A servo motor bolts to its machine by this piece, which also carries the main shaft bearing. All depths are in mm behind the mounting face.

- Machine: NEMA 23, pilot bore 38.1, four M5 cap screws (heads 8.5) on a 47.14 square with 5.3 holes.
- Bearing: 10 × 26 × 8, from depth 2 to 10. Its outer ring must stand 0.25 proud of its housing at the rear, where a spring plate clamps it with three M2.5 screws on a 33.6 circle at 90°, 210° and 330°.
- A circlip on the shaft, 16 across its lugs, is fitted from the front.
- Motor body: front end at 8, bore 49, M3 threads at (12.2, −26), (26, 12.2), (−12.2, 26), (−26, −12.2). Its M3 × 12 pan head screws (heads 5.6 wide, 2.4 high) go in from the front and must stay below the mounting face.
- Coils begin at 12.5.
- Load: 86 N across the bearing; torque 0.7 N m.
- Width up to 65; case at 75 °C.
- Needed: 20,000 a year.

Bearing seat, pilot and body spigot must share one axis, but most of the rest can stay as cast. I die-cast the flange in A380 and mill those faces from 0.3 mm of stock.

The seat is 26.01 mm, and its rim ends at 9.75 mm depth, which leaves the ring 0.25 mm proud. The nose bore is 20 mm: wide enough for the circlip and its pliers, narrow enough to stop the outer ring. The pilot is 38.08 mm and 1.6 mm high. The spigot is 48.97 mm.

Between bearing boss and spigot the casting is hollow, with six ribs and three posts for the M2.5 screws. That evens out the inner walls for casting and saves mass. The rim outside them stays solid and about 7 mm thick, so pores are likely in it; no thread or seal depends on that rim.

Behind the 4.1 mm ears the outline shrinks to an octagon to make room at the mounting holes. That room is tight: the cast flat round each hole is only 7.4 mm wide, so an 8.5 mm M5 cap head would touch the blend at the ear's root. Each hole therefore has a 9.5 mm spot face, milled 0.2 mm into the ear's rear face so that it cleans up the cast surface. It leaves 3.9 mm of ear under the head and cuts 0.5 mm into the rim beside it.

The model, in build123d:

```python
"""Front flange.

z = 0 is the mounting face and z runs toward the machine, so the brief's depths are negative here; x and y are as seen from the machine.
"""

import math
from functools import cache
from build123d import *

BODY_FRONT = -8
STOCK = 0.3
ROOT_R = 0.6
LEAD_IN = 0.4
M3, M25 = (3, 0.5, 3.4), (2.5, 0.45, 2.8)
DRILL_POINT = 140
PORT_A, PORT_B = 12.2, 26  # the eight screw lobes of the body lie at (+-A, +-B) and (+-B, +-A)
FLANGE_SCREWS = [(PORT_A, -PORT_B), (PORT_B, PORT_A), (-PORT_A, PORT_B), (-PORT_B, -PORT_A)]
FLANGE_SEAT = -2.7
NOTCH_W = 6.6
SMALL_THREAD = 5
FLANGE_W, FLANGE_R, EAR_T, FLANGE_DRAFT, FRONT_EDGE_R = 58.7, 3.5, 4.1, 1.5, 1.1
MOUNT_PITCH, MOUNT_D = 47.14, 5.3  # NEMA 23 hole square; ISO 273 fine holes for M5
SPOT_D, SPOT_DEPTH = 9.5, 0.2  # spot faces keep the M5 cap heads off the blends at the ears' roots
PILOT_D, PILOT_H, NOSE_BORE = 38.08, 1.6, 20  # NEMA 23 pilot, 38.1 h8
FLANGE_OCTANT = [(13.7, -FLANGE_W / 2, 3), (20.6, -20.6, 6)]
SPIGOT_PLAY = 0.03
SPIGOT_WALL = 2
FLANGE_BOSS_D, FLANGE_FLOOR, RIB_T = 30.6, -2.6, 1.8
FRONT_BEARING = (10, 26, 8, 15.1)
SEAT_PLAY = 0.01
FRONT_BEARING_Z = -10
RETAINER_PCD = 33.6
RETAINER_NIP = 0.25  # the outer ring stands so far out of its boss, and the sprung retainer clamps it with 240 N or more
BOSS_FACE = FRONT_BEARING_Z + RETAINER_NIP
RETAINER_ANGLES = (90, 210, 330)
RETAINER_SCREWS = [(RETAINER_PCD / 2 * math.cos(math.radians(a)), RETAINER_PCD / 2 * math.sin(math.radians(a))) for a in RETAINER_ANGLES]
BODY_BORE = 49
POST_D = 5.6
EDGE_R = 0.5


def quadrant(octant):
    """An eighth of an outline and its mirror image about the diagonal."""
    return [*octant, *((-y, -x, r) for x, y, r in reversed(octant) if x != -y)]


def eightfold(octant):
    """The whole outline from one eighth of it."""
    return [corner for k in range(4) for corner in turned(quadrant(octant), 90 * k)]


def turned(corners, angle, at=(0, 0)):
    c, s = math.cos(math.radians(angle)), math.sin(math.radians(angle))
    return [(at[0] + x * c - y * s, at[1] + x * s + y * c, r) for x, y, r in corners]


def oblong(x0, x1, y0, y1, r):
    return [(x0, y0, r), (x1, y0, r), (x1, y1, r), (x0, y1, r)]


def centred(at, size, r):
    return oblong(at[0] - size[0] / 2, at[0] + size[0] / 2, at[1] - size[1] / 2, at[1] + size[1] / 2, r)


def notch(at, flare):
    """A U round a screw's head that opens toward the nearest side of the housing and flares toward the nearest corner."""
    w, bearing = NOTCH_W / 2, math.degrees(math.atan2(at[1], at[0]))
    side = 90 * round(bearing / 90)
    right, left = (0, flare) if bearing > side else (flare, 0)
    return turned([(-w, -w, w - 0.05), (8, -w - right, 0), (8, w + left, 0), (-w, w, w - 0.05)], side, at)


def profile(corners, grow=0, z=0):
    """A polygon with rounded corners (x, y, radius), listed anticlockwise, grown by so much all round."""
    points, bends = [Vector(x, y, z) for x, y, _ in corners], []
    for k, (_, _, r) in enumerate(corners):
        before, after = (points[k] - points[k - 1]).normalized(), (points[(k + 1) % len(points)] - points[k]).normalized()
        turn = math.atan2(before.cross(after).Z, before.dot(after))
        corner = points[k] + (before + after).cross(Vector(0, 0, 1)) * (grow / (1 + math.cos(turn)))
        reach = r and max(r + (grow if turn > 0 else -grow), 0.1) * math.tan(abs(turn) / 2)
        bends.append((corner - before * reach, before, corner + after * reach))
    edges = []
    for (start, way, end), (following, _, _) in zip(bends, bends[1:] + bends[:1]):
        if (end - start).length > 1e-6:
            edges.append(Edge.make_tangent_arc(start, way, end))
        edges.append(Edge.make_line(end, following))
    return Face(Wire(edges))


def drafted(corners, z0, z1, draft, grow=0, round_end=0):
    """A prism that has the outline at z0 and narrows by the draft toward z1, where its edge may be rounded."""
    shrink = abs(z1 - z0) * math.tan(math.radians(draft))
    prism = Solid.make_loft([profile(corners, grow, z0).outer_wire(), profile(corners, grow - shrink, z1).outer_wire()], ruled=True)
    return prism.fillet(round_end, prism.faces().sort_by(Axis.Z)[-1 if z1 > z0 else 0].edges()) if round_end else prism


def peg(at, d, z0, z1, draft, round_end=0):
    """A round boss or core pin of diameter d at z0 that narrows by the draft toward z1."""
    length = abs(z1 - z0)
    cone = Solid.make_cone(d / 2, d / 2 - length * math.tan(math.radians(draft)), length, Plane((*at, z0), z_dir=(0, 0, z1 - z0)))
    return cone.fillet(round_end, cone.faces().sort_by(Axis.Z)[-1 if z1 > z0 else 0].edges()) if round_end else cone


def lathed(points, at=(0, 0)):
    """A solid of revolution from its half section (radius, z)."""
    section = Face(Wire.make_polygon([(at[0] + r, at[1], z) for r, z in points]))
    return Solid.revolve(section, 360, Axis((*at, 0), (0, 0, 1)))


def bore(at, d, z0, z1):
    return lathed([(0, z0), (d / 2, z0), (d / 2, z1), (0, z1)], at)


def drilled_depth(screw, thread):
    """How deep the tap drill's full diameter goes."""
    return thread + 2 * screw[1]


def drill_point(d):
    return d / 2 / math.tan(math.radians(DRILL_POINT / 2))


def tapped(at, screw, z, way, thread):
    """A blind tapped hole from the face at z, with the tap drill's run-on and point."""
    r, core, deep = screw[0] / 2, (screw[0] - screw[1]) / 2, drilled_depth(screw, thread)
    point = drill_point(2 * core)
    return lathed([(radius, z + way * depth) for radius, depth in [(0, 0), (r, 0), (r, thread), (core, thread), (core, deep), (0, deep + point)]], at)


def flange_notches():
    return [drafted(notch(at, 0), STOCK + 1, FLANGE_SEAT, 3, grow=0.1) for at in FLANGE_SCREWS]


@cache
def cast_flange():
    """The flange as it leaves the die."""
    seat_d, seat_floor, spigot_end = FRONT_BEARING[1], FRONT_BEARING_Z + FRONT_BEARING[2], BOSS_FACE - STOCK
    with BuildPart() as hollow:  # the ring-shaped room between bearing boss and spigot
        add(peg((0, 0), BODY_BORE - 2 * SPIGOT_WALL + 0.6, FRONT_BEARING_Z - 2, FLANGE_FLOOR, 3))
        add(peg((0, 0), FLANGE_BOSS_D + 1, FLANGE_FLOOR + 1, BOSS_FACE - STOCK, 3), mode=Mode.SUBTRACT)
        for angle, at in zip(RETAINER_ANGLES, RETAINER_SCREWS):
            add(peg(at, POST_D + 1, FLANGE_FLOOR + 1, BOSS_FACE - STOCK, 3), mode=Mode.SUBTRACT)
            for turn in (angle, angle + 60):
                rib = turned(oblong(14, 24, -RIB_T / 2, RIB_T / 2, 0), turn)
                add(drafted(rib, FLANGE_FLOOR + 1, BODY_FRONT + 1, 3, grow=0.2), mode=Mode.SUBTRACT)
        fillet(hollow.faces().group_by(Axis.Z)[-1].edges(), ROOT_R)
    square, octagon = centred((0, 0), (FLANGE_W, FLANGE_W), FLANGE_R), eightfold(FLANGE_OCTANT)
    with BuildPart() as roots:  # the blends at the roots of the four ears
        add(drafted(octagon, STOCK, BODY_FRONT - STOCK, FLANGE_DRAFT))
        add(drafted(octagon, STOCK, -EAR_T, 0, grow=2))
        fillet(roots.faces().filter_by(Axis.Z).sort_by(Axis.Z)[1].inner_wires()[0].edges(), ROOT_R)
        add(drafted(square, STOCK, BODY_FRONT - STOCK, FLANGE_DRAFT, grow=-EDGE_R - 0.05), mode=Mode.INTERSECT)
    with BuildPart() as flange:
        add(drafted(square, STOCK, -EAR_T, FLANGE_DRAFT, round_end=EDGE_R))
        add(drafted(octagon, STOCK, BODY_FRONT - STOCK, FLANGE_DRAFT))
        add(roots.part)
        add(flange_notches(), mode=Mode.SUBTRACT)
        fillet(flange.faces().sort_by(Axis.Z)[-1].outer_wire().edges(), FRONT_EDGE_R)
        add(peg((0, 0), BODY_BORE + 3 * STOCK, BODY_FRONT, spigot_end, 3))
        add(peg((0, 0), PILOT_D + 3 * STOCK, 0, PILOT_H + STOCK, 3))
        add(hollow.part, mode=Mode.SUBTRACT)
        add(peg((0, 0), seat_d - 2 * STOCK, FRONT_BEARING_Z - 1, seat_floor - STOCK, 2), mode=Mode.SUBTRACT)
        add(peg((0, 0), NOSE_BORE - 2 * STOCK, seat_floor - 1, PILOT_H + 1, 2), mode=Mode.SUBTRACT)
    return flange.part


seat, pilot, spigot = (FRONT_BEARING[1] + SEAT_PLAY) / 2, PILOT_D / 2, (BODY_BORE - SPIGOT_PLAY) / 2
seat_floor, end = FRONT_BEARING_Z + FRONT_BEARING[2], BOSS_FACE
with BuildPart() as flange:
    add(cast_flange())
    machined = [(NOSE_BORE / 2, PILOT_H - LEAD_IN), (NOSE_BORE / 2 + LEAD_IN, PILOT_H), (pilot - LEAD_IN, PILOT_H), (pilot, PILOT_H - LEAD_IN), (pilot, 0),
                (50, 0), (50, BODY_FRONT), (spigot, BODY_FRONT), (spigot, end + LEAD_IN), (spigot - LEAD_IN, end),
                (seat + LEAD_IN, end), (seat, end + LEAD_IN), (seat, seat_floor), (NOSE_BORE / 2, seat_floor)]
    add(lathed(machined), mode=Mode.INTERSECT)
    with Locations((0, 0, SPOT_DEPTH - EAR_T)), GridLocations(MOUNT_PITCH, MOUNT_PITCH, 2, 2), Locations(Rot(180, 0, 0)):
        Cylinder(SPOT_D / 2, -BODY_FRONT, align=(Align.CENTER, Align.CENTER, Align.MIN), mode=Mode.SUBTRACT)
        CounterSinkHole(MOUNT_D / 2, MOUNT_D / 2 + 0.3, depth=EAR_T + 1, counter_sink_angle=90)
    add([bore(at, M3[2], 0, BODY_FRONT) for at in FLANGE_SCREWS], mode=Mode.SUBTRACT)
    add([tapped(at, M25, end, 1, SMALL_THREAD) for at in RETAINER_SCREWS], mode=Mode.SUBTRACT)

result = flange.part
```
